We need the innermost shaft of a robot's wrist. It takes the sixth axis's drive from a splined socket and turns a small mitre gear. All positions run from the point where the mitre gears' axes cross.

The gear has a 15 mm bore with a 5 wide keyway. It sits from 16.5 to 36, followed by a 1 mm shim. A needle bearing for a 17 journal lies at 39 to 51, its needles running directly on this part. A ball bearing, 17 × 26 × 5, sits at 203 to 208 and takes the thrust. Between the two, the part turns inside a 21 bore. The socket has an internal spline, module 0.8, 17 teeth, from 221 to 244, and must plug on and slide.

It passes 27 N m at peak and turns at 2,660 rpm, in grease. Quantity: 150 a year.

Needles running on the shaft need a hard, ground surface, while the rest should stay tough. 16MnCr5 allows both: only the 17 journal is case-hardened and ground.

The part is 225 long and turned at both ends on bright bar. The diameters rise toward the middle, so each fitting slides on from its own end: 15 for the gear, 17 for the needles, 19 between the bearings. The 19 body leaves 1 mm in the surrounding bore. Its rear shoulder at 203 meets the ball bearing, and the step at 37 backs the gear's shim.

The hobbed spline is 20 long, all of it inside the socket. In front of it a neck of 11, 12 long, lets the hob run out. It is the weakest section: 16 × 27,000 / (π × 11³) = 103 MPa in shear, which the steel carries.

CAD program (CadQuery, mm):

```python
"""Roll stub."""

import math
import cadquery as cq

PLAY = 0.04
SEAT = 0.01

# A stock mitre gear, rebored.
SMALL_MITRE = {"bore": 15, "key": 5, "toe": 16.5, "back": 37}

# A greased involute spline, centred on its flanks, on which the wrist plugs into a drive shaft. male: from and to, from the wrist centre.
INNER_SPLINE = {"module": 0.8, "teeth": 17, "male": (221, 241)}
SPLINE_TIP = round(INNER_SPLINE["module"] * (INNER_SPLINE["teeth"] + 1.5), 1)
SPLINE_NECK = math.floor(INNER_SPLINE["module"] * (INNER_SPLINE["teeth"] - 2.5))
HOB_RUN = 12

KEYWAY = {5: (5, 3, 2.3)}  # DIN 6885: height, depth in the shaft, in the hub
BEARING = {6803: (17, 26, 5)}
NEEDLES = {"Needle": {"bore": 17, "length": 12}}


def polar(r, angle):
    return r * math.cos(math.radians(angle)), r * math.sin(math.radians(angle))


def involute(teeth, module, r, backlash):
    """Half the angle that a tooth spans at radius r."""
    pitch_r, pressure = teeth * module / 2, math.radians(20)
    there = math.acos(min(pitch_r * math.cos(pressure) / r, 1))
    return (math.pi - backlash) * module / 4 / pitch_r + math.tan(pressure) - pressure - math.tan(there) + there


def toothed(workplane, teeth, module, backlash):
    """The outline of an involute spur gear; a tooth lies on +x."""
    r = teeth * module / 2
    flank = [(r + h * module, math.degrees(involute(teeth, module, r + h * module, backlash))) for h in (-0.95, -0.5, 0, 0.5, 1)]
    root_r, root_angle = r - 1.25 * module, flank[0][1] + math.degrees(0.22 * module / r)
    step = 360 / teeth
    for k in range(teeth):
        a = k * step
        rising = [polar(at, a - half) for at, half in flank]
        falling = [polar(at, a + half) for at, half in reversed(flank)]
        workplane = (
            workplane.spline(rising)
            .threePointArc(polar(r + module, a), falling[0])
            .spline(falling)
            .lineTo(*polar(root_r, a + root_angle))
            .lineTo(*polar(root_r, a + step - root_angle))
            .lineTo(*polar(flank[0][0], a + step - flank[0][1]))
        )
    return workplane.close()


STUB_FRONT = 38
ROLL_BEARING_X = 203
CHAMFER = 0.3
SPLINE_START, STUB_END = INNER_SPLINE["male"]
NECK_START = SPLINE_START - HOB_RUN
STUB_START = SMALL_MITRE["toe"] - 0.5
NEEDLE_END = STUB_FRONT + NEEDLES["Needle"]["length"] + 3

mitre_r = SMALL_MITRE["bore"] / 2
needle_r = NEEDLES["Needle"]["bore"] / 2
body_r = 19 / 2
bearing_r = (BEARING[6803][0] + SEAT) / 2
tip_r = SPLINE_TIP / 2

# The turned shape, with a chamfer on each outer corner
stub = (
    cq.Workplane("XZ")
    .polyline([
        (0, STUB_START),
        (mitre_r - CHAMFER, STUB_START),
        (mitre_r, STUB_START + CHAMFER),
        (mitre_r, SMALL_MITRE["back"]),
        (needle_r - CHAMFER, SMALL_MITRE["back"]),
        (needle_r, SMALL_MITRE["back"] + CHAMFER),
        (needle_r, NEEDLE_END),
        (body_r - CHAMFER, NEEDLE_END),
        (body_r, NEEDLE_END + CHAMFER),
        (body_r, ROLL_BEARING_X - CHAMFER),
        (body_r - CHAMFER, ROLL_BEARING_X),
        (bearing_r, ROLL_BEARING_X),
        (bearing_r, NECK_START - CHAMFER),
        (bearing_r - CHAMFER, NECK_START),
        (tip_r, NECK_START),
        (tip_r, STUB_END - CHAMFER),
        (tip_r - CHAMFER, STUB_END),
        (0, STUB_END),
    ])
    .close()
    .revolve(360, (0, 0, 0), (0, 1, 0))
)

# The seat of a DIN 6885 A key, on the shaft's +x side
key_height, key_depth, _ = KEYWAY[SMALL_MITRE["key"]]
keyseat = (
    cq.Workplane("YZ", origin=(mitre_r - key_depth, 0, 26.5))
    .slot2D(18, SMALL_MITRE["key"], 90)
    .extrude(key_height)
)

# A turned groove round the shaft, where the hob runs out
roll_neck = (
    cq.Workplane("XY", origin=(0, 0, NECK_START))
    .circle(SPLINE_NECK)
    .circle(SPLINE_NECK / 2)
    .extrude(HOB_RUN)
)
stub = stub.cut(keyseat).cut(roll_neck)

# Hobs the teeth on the shaft's end; the spline's play comes off them
hobbed = cq.Workplane("XY", origin=(0, 0, SPLINE_START - 1))
hob_length = STUB_END - SPLINE_START + 2
teeth = toothed(
    hobbed, INNER_SPLINE["teeth"], INNER_SPLINE["module"], 2 * PLAY / INNER_SPLINE["module"]
).extrude(hob_length)
gaps = hobbed.circle((SPLINE_TIP + 4) / 2).extrude(hob_length).cut(teeth)

result = stub.cut(gaps)
```
